Between the two decks of a small robot, 25 mm apart, sits the board that switches its motors. Wanted is its outline and drilling.

Datum: the axis of a round post, 4.5 mm across, that runs from deck to deck and should locate the board. x points to the left, y to the rear, in mm.

- A caster bolt at (−7.9, 16) has a head 1.65 high and must stay open to a 2 mm hex key from above. Another head, 5.7 across, at (−20, −5) must stay uncovered.
- Deck edges: x = 32.5 and y = −27. A second post, 4.5 across, stands at (22.5, 39).
- To carry: a 16-pin bridge in a socket with rows 7.62 apart, a six-way header and two two-way headers at 2.54 pitch. Plugs stand 16.5 above the board, and their wires need 4 mm more to bend.
- The board comes off without tools once the upper deck is away.
- Dry rooms. 2,000 a year.

The post already stands where the board must go, so the board slides down over it. A 5 mm hole leaves 0.25 mm all round the post. A second 5 mm hole lies over the caster bolt and lets the key through.

The board rests 2 mm above the deck on foam pads, which clears the bolt's head by 0.35 mm. With 1.6 mm FR4 and 16.5 mm of plug, 4.9 mm remains below the upper deck for the wires.

A square of 45 mm holds the socket and the three headers. Around the post it spans x = −14 to 31 and y = −13 to 32, inside the deck's edges and clear of the second post and the uncovered bolt head. All headers stand in a band along the front edge, with the bridge behind them, so that the plugs are together and nearest to the hand. The four corners also have 3.2 mm holes. The board is etched and drilled.

The model, in CadQuery:

```python
"""Driver board.

The origin is the middle of its underside; the axis of the post that locates it is at (-8.5, -9.5).
FRONT_POST, CASTER_Y, CASTER_BOLTS and DRIVER_AT count from the middle of the robot's wheel axle.
"""

from math import cos, radians, sin
import cadquery as cq

SIDES = (1, -1)  # left, right
M3_HOLE = 3.2
FRONT_POST = (20, -79)  # locates the driver board and carries the upper deck's overhang
CASTER_Y = -70
CASTER_PCD = 28
CASTER_HOLES = [(CASTER_PCD / 2 * sin(radians(a)), -CASTER_PCD / 2 * cos(radians(a))) for a in (0, 120, 240)]
CASTER_BOLTS = [(x, CASTER_Y + y) for x, y in CASTER_HOLES]
BOARD_T = 1.6
BOARD_R = 0.5
PITCH = 2.54
HEADER_HOLE = 1
DIP_ROWS = 7.62
DIP_HOLE = 0.8
DRIVER_W, DRIVER_AT = 45, (28.5, -69.5)
DRIVER_CHIP, DRIVER_HEADER = (-1, 5.5, 90), (9, -16, 90)
MOTOR_HEADERS = [(-4.5, -15.5, 0), (-15.5, -15.5, 0)]
DRIVER_CORNER_HOLES = [(a * 18.5, b * 18.5) for a in SIDES for b in SIDES]
DRIVER_PORT_D = 5
DRIVER_PORTS = [(x - DRIVER_AT[0], y - DRIVER_AT[1]) for x, y in (FRONT_POST, CASTER_BOLTS[1])]  # for the post, and for the key of a caster bolt


def spot(place):
    x, y, angle = place
    return cq.Location(cq.Vector(x, y, 0), cq.Vector(0, 0, 1), angle)


def row(count):
    """The pins of a header, first to last."""
    return [(0, ((count - 1) / 2 - n) * PITCH) for n in range(count)]


def dip_pins(count):
    """The pins of a dual in-line package, in the order of their numbers."""
    return [(s * DIP_ROWS / 2, -s * y) for s in (-1, 1) for _, y in row(count // 2)]


def pin_holes(place, pins, diameter):
    points = [(spot(place) * cq.Location(cq.Vector(x, y, 0))).toTuple()[0] for x, y in pins]
    return cq.Workplane("XY").pushPoints(points).circle(diameter / 2).extrude(BOARD_T)


board = (
    cq.Workplane("XY")
    .rect(DRIVER_W, DRIVER_W)
    .extrude(BOARD_T)
    .edges("|Z")
    .fillet(BOARD_R)
    .cut(pin_holes((0, 0, 0), DRIVER_CORNER_HOLES, M3_HOLE))
    .cut(pin_holes((0, 0, 0), DRIVER_PORTS, DRIVER_PORT_D))
    .cut(pin_holes(DRIVER_CHIP, dip_pins(16), DIP_HOLE))
    .cut(pin_holes(DRIVER_HEADER, row(6), HEADER_HOLE))
)
for place in MOTOR_HEADERS:
    board = board.cut(pin_holes(place, row(2), HEADER_HOLE))

result = board
```
